- Backstop in a robot's ball conveyor: if a soft 229 mm ball of 170 g pushes the belts apart, this part keeps it in the channel.
- Datum: the part's centre on its mounting plane; u runs along the channel, v across it.
- It sits on two angle legs, 112 mm long in u and 20 mm wide, which start at the side walls (v = ±280 mm). Each leg has 3.1 mm holes at u = ±45, v = ±268.
- Cross rods of 12 mm stand at u = ±64.5 (only one of them at the second place), their axes 6.5 mm in front of the plane.
- The belts' return strands pass 6.6 mm behind the plane.
- A ball at 8 g presses with 13 N.
- Two are needed a year, as light as is practical: they sit more than a metre above the floor.

A 13 N push over a half-metre span needs little strength, and weight this high is unwelcome. So the part is 0.8 mm 5052 sheet, laser cut and left flat.

It is 558 mm wide, which leaves 1 mm to each side wall. Its 112 mm length matches the angle legs and ends 2.5 mm short of the cross rods, so it can lie almost level with their backs. Behind it 5.8 mm remains to the return strands.

Four 3.1 mm holes take 3 mm rivets, each 11 mm from both edges, so the thin sheet does not tear out. Riveted at both ends, it also ties the two side walls together. Corners are rounded to 2.5 mm. Hands reach in here to clear jams, and edges left square from the laser can cut them, so after cutting the rim gets a 0.2 mm break all round, on both faces.

CAD program (build123d, mm):

```python
"""Guide sheet."""

from build123d import *

TOWER_Y = 285
PLATE_T = 5
TOWER_IN = TOWER_Y - PLATE_T
MEMBER_W = 38
CORNER_R = 2.5
SHEET_BREAK = 0.2  # hands meet the rim, so it is broken on both faces
ANGLE_LENGTH = 112
ANGLE_OUT = MEMBER_W / 2
ANGLE_RIVET_OUT = 7
ANGLE_RIVET_GAP = 90
RIVET_HOLE = 3.1
GUIDE_T = 0.8
GUIDE_HALF = TOWER_IN - 1
GUIDE_RIVETS = [(u * ANGLE_RIVET_GAP / 2, v * (TOWER_IN - ANGLE_OUT + ANGLE_RIVET_OUT)) for u in (-1, 1) for v in (-1, 1)]


def holes(points, d):
    with Locations(*points):
        Circle(d / 2, mode=Mode.SUBTRACT)


with BuildPart() as piece:
    with BuildSketch():
        RectangleRounded(ANGLE_LENGTH, 2 * GUIDE_HALF, CORNER_R)
        holes(GUIDE_RIVETS, RIVET_HOLE)
    extrude(amount=GUIDE_T)
    # only the rim: the rivet holes stay square
    chamfer([edge for face in piece.faces().filter_by(Axis.Z) for edge in face.outer_wire().edges()], SHEET_BREAK)

result = piece.part
```
